- Pivot for a spring-loaded rocker that presses a drive wheel against a rail.
- Measured from its middle, both sides alike: a bronze bush in the rocker, bore 10, from 23 to 45.8; then a fixed aluminium plate, from 46 to 56, with a reamed 10 mm hole.
- The rocker swings by 3° either way, a little at every joint in the rail.
- Up to 200 N across the axle at full pull, shared by the two bushes.
- It goes in from the side after both plates are on. There is no access between them, and it must come out again with simple tools.
- Damp, no regular greasing.
- 120 pieces a year.

Nothing here calls for more than a straight pin. Each bush passes 100 N to a plate whose middle is 16.6 mm away, so the bending stress is 100 × 16.6 / 97 = 17 MPa on a 10 mm pin. The holes set the diameter, not the load.

I take stainless 303 bright bar and grind it to 9.95 mm. It slides through both plates and both bushes in one push, and the ground surface is kind to the bronze when grease is short.

As access is from outside only, it is held there: a groove 8 mm across and 1.05 wide near each end takes a standard E-clip. The grooves start at 56.2, just 0.2 beyond the plates, in a stretch that carries no bending. Another 2.75 mm of full diameter behind each groove backs the clip, which makes the axle 120 long.

The model, in FreeCAD:

```python
"""Rocker axle."""

import FreeCAD as App
import Part
from FreeCAD import Vector

ROCKER_AXLE = (-60, [(9.95, -57.25), (8, -56.2), (9.95, 56.2), (8, 57.25), (9.95, 60)])  # grooves for DIN 6799 8


def turned(sizes, edge=0.4):
    """A turned piece about z, with lead-in chamfers."""
    start, steps = sizes
    first, last = start, steps[-1][1]
    pieces = []
    for d, end in steps:
        pieces.append(Part.makeCylinder(d / 2, end - start, Vector(0, 0, start)))
        start = end
    body = pieces[0].multiFuse(pieces[1:]).removeSplitter()
    rims = [e for e in body.Edges if min(abs(e.CenterOfMass.z - z) for z in (first, last)) < 1e-4]
    return body.makeChamfer(edge, rims)


result = turned(ROCKER_AXLE)
Part.show(result)
```
